When an autoclave's safety valve lifts, its steam runs through a pipe to the cabinet's rear panel. A hose takes it on from there. This part joins pipe and hose through the panel.
- Panel: 1.2 mm sheet with a 16.5 mm hole, reachable from both sides. Its outer face is the datum.
- Pipe: 316L, 10 mm outside, 7 mm inside, square to the panel and in line with the hole. It ends 24 mm inside the datum and must be joined for good.
- Hose: 8 mm bore, pushed on from outside and held by a clip up to 12 mm wide.
- Flow: all the steam a 2,800 W heater can raise, 2,800 / 2,140 = 1.3 g/s.
- The valve opens at 2.7 bar, 141 °C. A blocked hose could see that pressure.
- Yearly number: 300.

I turn it from 316L, the same steel as the pipe, so the two weld together. A 10.2 mm socket, 10 mm deep, takes the pipe's end against a shoulder. Bored to 10 mm it would have no clearance, and a pipe only 0.1 mm over size wouldn't go in.

The M16 × 1.5 shank, whose thread the model still lacks, passes the panel, and a 19 mm hexagon seats outside. A nut behind clamps the sheet while a spanner holds the hexagon. A 3 mm relief under the hexagon lets the thread run out, so the hexagon seats flat.

The nose tapers from 8 to 10 mm, so the hose starts easily and ends stretched by a quarter. Behind the crest the nose drops to 8.4 mm, leaving a sharp edge that resists pull-off. Then 13 mm of plain 10 mm diameter gives the clip its seat. A blocked hose is pushed off with only 0.27 × π × 5² = 21 N.

The 6 mm bore leaves at least 1 mm of wall at the tip. At 1.3 g/s and 0.6 kg/m³ the steam runs at 77 m/s, a velocity pressure of about 0.02 bar, so it hardly holds the valve back.

The part in CadQuery (millimetres):

```python
"""Hose barb."""

from math import cos, radians
import cadquery as cq

SHANK = 34
PIPE_D = 10
SOCKET_D = PIPE_D + 0.2  # lets in a pipe 0.1 mm over size
SOCKET_DEPTH = 10
PORT_Y = SHANK - SOCKET_DEPTH

BARB_NOSE = [(5, 6), (5, 19), (4.2, 19), (4.2, 22), (5, 22), (4, 30)]  # crests for hose of 8 mm bore
thread = 16
flats = 19
nose = BARB_NOSE
inside = [(3, BARB_NOSE[-1][1])]

r, passage = thread / 2, inside[-1][0]
shank = [(passage, -PORT_Y), (SOCKET_D / 2, -PORT_Y), (SOCKET_D / 2, -SHANK), (r - 1, -SHANK), (r, 1 - SHANK), (r, -3), (r - 1.1, -3), (r - 1.1, 0)]

hexagon = cq.Workplane("XY").polygon(6, flats / cos(radians(30))).extrude(SHANK, both=True)

result = (
    cq.Workplane("XZ")
    .polyline(shank + [(flats, 0), (flats, nose[0][1])] + nose + inside)
    .close()
    .revolve(360, (0, 0, 0), (0, 1, 0))
    .intersect(hexagon)
)
```
